- Holds motor, gears and worm in a prosthetic finger and hinges them at the knuckle.
- Datum: knuckle axis; x toward the finger's back, z toward its tip.
- Hinge: 3 mm spindle between fixed cheeks 8 mm apart. A fixed wheel, 5 wide with 6.75 tip radius, stands between them.
- Worm: along x at z 9.25, 7 mm across; a 6.7 mm gear on its shaft, at x 2.35 to 4.75, meets its twin on the motor's shaft, at z 11 to 13.4. The worm's back bush is 2.5 mm across, flange at x 10.4. The palm-side bush sits in a 1.5 mm plate at x −2.7, with M1.6 × 5 screws at y ±4.5, z 11.9.
- Motor: M8 × 0.5 nose, 2 long, at x 6.5; face at z 15.7.
- A sleeve, 12.6 wide inside, slides over from the tip; 1.5 mm cross pin at x −0.75, z 15.7.
- Travel 0 to 90°, stopped on the knuckle: cheek tops at z 4.45, palm ledge 7.5 below the axis.
- 0.6 mm leads pass both flanks near the back.
- A flat belt that bends the fingertip, 1.5 wide and 0.4 thick, runs straight through the +y flank: its middle goes from x 4.0, y 5.35, z 0.7 to x -4.6, y 2.45, z 46.8.
- Load: 371 N along the worm, toward the palm, from a 20 N push on the fingertip (lever 116 mm, wheel's pitch radius 6.25 mm).
- 500 yearly.

Gear centres in a 12 mm wide space need a stiff, accurate housing, so I mill it from 7075 aluminium. The worm's bore and its bush seat are cut in one set-up, so they line up.

The worm goes in from the palm with its gear on, through a 7.2 mm bore. The plate then closes it. The 371 N pulls 2.65 mm to one side of the plate's two screws; with the levering that makes about 260 MPa in each, where a class 8.8 screw yields at 640, in threads 5 mm deep. On the +y side the belt's slot cuts the thread off after 4 mm. The 5 mm screws reach 3.5 mm in; 6 mm ones would touch the belt. At the back, 2.2 mm of wall holds the other bush.

Two lugs, 1.4 mm thick and 5.1 mm apart, straddle the wheel and turn on the spindle. The body is 12.2 mm wide but narrows to 10.2 at the back, which lets the leads by. The motor's thread is 2.75 mm deep, so its face draws up tight.

Ears on the palm side meet the ledge 3° past closed, and the body's underside meets the cheeks 2° past straight, so both stops are metal. A small shelf beyond the motor's face completes the hole for the sleeve's pin.

CAD program (FreeCAD, mm):

```python
"""Carrier."""

import FreeCAD as App
import Part
from FreeCAD import Vector
import math

MODULE = 0.5
WHEEL_TEETH = 25
WHEEL_WIDTH = 5
WHEEL_PITCH_R = MODULE * WHEEL_TEETH / 2
WORM_PITCH_D = 6
WORM_Z = WHEEL_PITCH_R + WORM_PITCH_D / 2
BUSH_D = 2.5
MOTOR_X = 6.5
MOTOR_Z = 15.7
NOSE_D = 8
NOSE_PITCH = 0.5
NOSE_TAP = 2.75
SPINDLE_D = 3
SPINDLE_PLAY = 0.03
LEAD_IN_D = 3.8
CHEEK_GAP = 8
LUG_R, LUG_WIDTH, LUG_GAP = 3, CHEEK_GAP - 0.1, WHEEL_WIDTH + 0.1
CARRIER_FRONT, CARRIER_RAMP, CARRIER_START, CARRIER_R, CARRIER_NARROW = -2.7, (2.8, 4.8), 4.6, 6.1, 10.2
SHELF_TOP = 1.2
SHELF_END = 18
BARREL_PIN = (-0.75, 15.7)
SMALL_PIN_HOLE = 1.55
STOP_EAR, STOP_EAR_R = (-5.7, 5.3), 1.5  # it stalls on the knuckle's ledge 3 degrees past closed
WORM_BORE, WORM_BORE_END, WHEEL_SLOT, WHEEL_SLOT_TOP = 7.2, 10.4, (13.2, LUG_GAP, 1.6), 7.1
THRUST_SCREWS = [(-4.5, 11.9), (4.5, 11.9)]
THRUST_TAP = 5
NECK_END = 20.5
PIP_X = -1
PIP_Z = 47.5
BELT_WIDTH, BELT_T, BELT_SLOT = 1.5, 0.4, 1
HUMP_R = 3.85
HUMP_Y = 5.35
PULLEY_R = 3.5
PULLEY_Y = 2.45
BELT_LANE = BELT_WIDTH / 2 + 0.1
BELT_LEAN = math.degrees(math.asin((HUMP_R + PULLEY_R + BELT_T) / math.hypot(PIP_X, PIP_Z)) - math.atan(PIP_X / PIP_Z))
DOWN = Vector(0, 0, -1)
ALONG_X, ALONG_Y = Vector(1, 0, 0), Vector(0, 1, 0)


def polar(radius, angle):
    return radius * math.cos(math.radians(angle)), radius * math.sin(math.radians(angle))


def both(half):
    return -half, half


def slab(xs, ys, zs):
    """A box between two values on each axis."""
    return Part.makeBox(xs[1] - xs[0], ys[1] - ys[0], zs[1] - zs[0], Vector(xs[0], ys[0], zs[0]))


def belt_run():
    """A frame where the belt leaves its hump on the knuckle, with z along the belt toward its pulley in the fingertip."""
    (x0, z0), (x1, z1) = polar(HUMP_R + BELT_T / 2, BELT_LEAN), polar(PULLEY_R + BELT_T / 2, BELT_LEAN + 180)
    start, end = Vector(x0, HUMP_Y, z0), Vector(PIP_X + x1, PULLEY_Y, PIP_Z + z1)
    across, along = Vector(x0, 0, z0), end - start
    return App.Placement(start, App.Rotation(across, along.cross(across), along, "ZXY"))


def carrier_section():
    """Round at the back, and narrower there to let the motor's leads pass."""
    half = CARRIER_NARROW / 2
    side = [(CARRIER_FRONT, CARRIER_R), (CARRIER_RAMP[0], CARRIER_R), (CARRIER_RAMP[1], half),
            (MOTOR_X + math.sqrt(CARRIER_R ** 2 - half ** 2), half)]
    other = [(x, -y) for x, y in side[::-1]]
    points = [Vector(x, y, CARRIER_START) for x, y in other + side]
    back = Part.Arc(points[-1], Vector(MOTOR_X + CARRIER_R, 0, CARRIER_START), points[0])
    return Part.Face(Part.Wire(Part.makePolygon(points).Edges + [back.toShape()]))


def lug_section():
    """The lugs and stop ears from the side."""
    def at(x, z):
        return Vector(x, -LUG_WIDTH / 2, z)

    ear_x, ear_z = STOP_EAR
    top, bottom = ear_z + STOP_EAR_R, ear_z - STOP_EAR_R
    r = 1.6
    dx, dz = polar(r, 45)
    outline = [
        Part.Arc(at(LUG_R, 0), at(0, -LUG_R), at(-LUG_R, 0)),
        Part.LineSegment(at(-LUG_R, 0), at(-LUG_R, bottom - r)),
        Part.Arc(at(-LUG_R, bottom - r), at(-LUG_R - r + dx, bottom - r + dz), at(-LUG_R - r, bottom)),
        Part.LineSegment(at(-LUG_R - r, bottom), at(ear_x, bottom)),
        Part.Arc(at(ear_x, bottom), at(ear_x - STOP_EAR_R, ear_z), at(ear_x, top)),
        Part.LineSegment(at(ear_x, top), at(LUG_R, top)),
        Part.LineSegment(at(LUG_R, top), at(LUG_R, 0)),
    ]
    return Part.Face(Part.Wire([line.toShape() for line in outline]))


carrier = carrier_section().extrude(Vector(0, 0, MOTOR_Z - CARRIER_START))
carrier = carrier.makeFillet(3.3, [e for e in carrier.Edges if abs(e.CenterOfMass.x - CARRIER_RAMP[1]) < 0.01])

# lugs, stop ears, and the shelf that the sleeve is pinned to
lugs = lug_section().extrude(Vector(0, LUG_WIDTH, 0))
shelf = slab((CARRIER_FRONT, SHELF_TOP), both(LUG_WIDTH / 2), (MOTOR_Z, SHELF_END))
carrier = carrier.fuse(lugs).fuse(shelf).removeSplitter()

carrier = carrier.cut(slab((-10, LUG_R), both(LUG_GAP / 2), (-LUG_R, CARRIER_START)))
carrier = carrier.cut(slab((-10, CARRIER_FRONT), both(LUG_GAP / 2), (0, MOTOR_Z)))

slot_length, slot_width, slot_r = WHEEL_SLOT
wheel_slot = slab(both(slot_length / 2), both(slot_width / 2), (0, WHEEL_SLOT_TOP))
wheel_slot = wheel_slot.makeFillet(slot_r, [e for e in wheel_slot.Edges if e.BoundBox.ZLength > WHEEL_SLOT_TOP / 2])
carrier = carrier.cut(wheel_slot)

carrier = carrier.cut(Part.makeCylinder(BUSH_D / 2, 20, Vector(CARRIER_FRONT, 0, WORM_Z), ALONG_X))
carrier = carrier.cut(Part.makeCylinder(WORM_BORE / 2, 20, Vector(WORM_BORE_END, 0, WORM_Z), -ALONG_X))

motor = Vector(MOTOR_X, 0, MOTOR_Z)
carrier = carrier.cut(Part.makeCylinder((NOSE_D - NOSE_PITCH) / 2, MOTOR_Z - WORM_Z - 1, motor, DOWN))
carrier = carrier.cut(Part.makeCylinder(NOSE_D / 2, NOSE_TAP, motor, DOWN))

for y, z in THRUST_SCREWS:
    screw = Vector(CARRIER_FRONT, y, z)
    carrier = carrier.cut(Part.makeCylinder(0.8, THRUST_TAP, screw, ALONG_X))  # M1.6
    carrier = carrier.cut(Part.makeCylinder(1.25 / 2, THRUST_TAP + 0.6, screw, ALONG_X))

spindle = Vector(0, LUG_WIDTH / 2, 0)
lead_in = LEAD_IN_D / 2 / math.tan(math.radians(118 / 2))
carrier = carrier.cut(Part.makeCylinder((SPINDLE_D + SPINDLE_PLAY) / 2, LUG_WIDTH, spindle, -ALONG_Y))
carrier = carrier.cut(Part.makeCone(LEAD_IN_D / 2, 0, lead_in, spindle, -ALONG_Y))

carrier = carrier.cut(Part.makeCylinder(SMALL_PIN_HOLE / 2, 2 * CARRIER_R,
                                        Vector(BARREL_PIN[0], -CARRIER_R, BARREL_PIN[1]), ALONG_Y))

belt_slot = slab(both(BELT_SLOT / 2), (-BELT_LANE, CARRIER_R), (0, NECK_END))
carrier = carrier.cut(belt_slot.transformed(belt_run().toMatrix()))

result = carrier.removeSplitter()
Part.show(result)
```
